Four legs hold a 115 g toy quadcopter clear of the grass. Please design the leg; we need 400,000 a year.

It mounts under the belly on a flat seat 67 mm above the floor and 36.5 mm from the craft's centre, along a diagonal. The seat reaches 8 mm outward from its middle, where its end is rounded, and 5.9 mm to each side. It has two holes of 2.6 mm, 3.6 mm each side of its middle across the diagonal and at least 4 mm deep, and a pilot for a 2 mm screw in the middle, driven from below. The battery box begins 28.5 mm from the centre, so nothing may reach farther in than that at the seat.

For a steady stance the foot should stand about 70 mm from the centre. A 1 m drop puts up to about 28 N upward on each foot. A child should be able to swap a broken leg with a screwdriver.

The foot has to stand some 33 mm outboard of its seat, so the leg is bowed, and the bow also leaves a straight path for the screwdriver. PP lets it flex in a drop instead of snapping.

It is a channel with 0.8 mm walls, open toward the craft, so it stays light and comes off a plain core. It widens from 7 mm near the foot to nearly 12 at the seat, where the bending is greatest. Only the screw's hole needs a slide.

Under 28 N the leg tips about its outer edge, 8 mm from the screw. The screw then pulls 28 × 24.8 / 8 = 87 N. Its 3.8 mm head bears on 7.5 mm² of a top 2.2 mm thick, so 11.6 MPa; the joint is to be tested in drops. Two 2.5 mm pegs, 4 mm long, stop the leg from turning.

The foot flares to 14.4 mm so that it doesn't sink into grass, and its sole is slightly crowned. The top is cut off flat beside the battery box.

The part in CadQuery (millimetres):

```python
"""Leg, upright. The origin is the middle of its sole, 69.3 mm from the craft's centre; +x points outward along the diagonal."""

import math
import cadquery as cq

LEG_CLEAR_D = 2.2
FOOT_U = 69.3
LEG_H = 67
LEG = [(3, -0.5, 3.5, 2.6, 3.5), (16, -3.3, 4.3, 3.5, 3.9), (29, -8, 5.4, 4.7, 4.3), (42, -14.7, 6.4, 6.7, 4.8), (55, -23.6, 7.4, 9.3, 5.3), (LEG_H, -32.8, 8, 12.5, 5.9)]
LEG_BACK_U = 28.5  # the top of the leg is cut back beside the battery box
FOOT = [(1, 0, 7.2), (4.5, -0.4, 4.9), (10, -1.8, 3.4)]  # height, middle, radius
LEG_WALL, LEG_TOP_T, LEG_DRAFT = 0.8, 2.2, 0.7
PEG_D, PEG_PLAY, PEG_L, PEG_V = 2.6, 0.1, 4, 3.6  # a peg each side of the screw


def leg_section(workplane, middle, front, back, half, lean=-LEG_DRAFT):
    """Round in front; behind its widest line the sides are straight, with draft."""
    rear = half + back * math.tan(math.radians(lean))
    return (
        workplane
        .bezier([(middle + front * k * 4 / 3, half * s) for k, s in ((0, -1), (1, -0.9), (1, 0.9), (0, 1))])
        .lineTo(middle - back, rear)
        .lineTo(middle - back, -rear)
        .close()
        .val()
    )


def leg_channel():
    """The leg is cored out from its inner side"""
    sections = []
    for k, (z, mid, front, rear, half) in enumerate(LEG):
        below, above = LEG[max(k - 1, 0)], LEG[min(k + 1, len(LEG) - 1)]
        slope, end = (below[1] - above[1]) / (above[0] - below[0]), (k == len(LEG) - 1) - (k == 0)
        level = {1: LEG_H - LEG_TOP_T - 0.05, -1: FOOT[0][0] + 0.5}.get(end, z)
        depth = front - LEG_WALL * math.hypot(1, slope)
        width = half - LEG_WALL - 2 * rear * math.tan(math.radians(LEG_DRAFT))
        mouth = rear + FOOT[1][2]
        plane = cq.Plane((mid + slope * (z - level), 0, level), (1, 0, -end * 0.02), (end * 0.02, 0, 1))
        sections.append(leg_section(cq.Workplane(plane), 0, depth, mouth, width, LEG_DRAFT))
    return cq.Workplane(obj=cq.Solid.makeLoft(sections))


middle = LEG[-1][1]
shank = cq.Solid.makeLoft([leg_section(cq.Workplane("XY", origin=(0, 0, z)), *section) for z, *section in LEG])
foot = cq.Solid.makeLoft([cq.Wire.makeCircle(radius, cq.Vector(mid, 0, z), cq.Vector(0, 0, 1)) for z, mid, radius in FOOT])

# the sole is slightly crowned
sole = (
    cq.Workplane("XZ")
    .polyline([(0, 0), (FOOT[0][2], 0.2), (FOOT[0][2], FOOT[0][0]), (0, FOOT[0][0])])
    .close()
    .revolve(360, (0, 0), (0, 1))
)

# the cut at the back, and draft on the top face
back, front = LEG_BACK_U - FOOT_U, 10
fall = math.tan(math.radians(LEG_DRAFT))
envelope = (
    cq.Workplane("XZ")
    .polyline([
        (back, -1),
        (front, -1),
        (front, LEG_H - (front - middle) * fall),
        (middle, LEG_H),
        (back, LEG_H - (middle - back) * fall),
    ])
    .close()
    .extrude(20, both=True)
)

pegs = (
    cq.Workplane("XY", origin=(middle, 0, LEG_H - 0.5))
    .pushPoints([(0, PEG_V), (0, -PEG_V)])
    .circle((PEG_D - PEG_PLAY) / 2)
    .extrude(PEG_L + 0.5)
    .faces(">Z")
    .edges()
    .chamfer(0.3)
)

# for the screw
screw_hole = (
    cq.Workplane("XY", origin=(middle, 0, LEG_H))
    .circle(LEG_CLEAR_D / 2)
    .extrude(-(LEG_TOP_T + 0.5))
)

result = (
    cq.Workplane(obj=shank)
    .union(cq.Workplane(obj=foot))
    .union(sole)
    .cut(leg_channel())
    .intersect(envelope)
    .union(pegs)
    .cut(screw_hole)
)
```
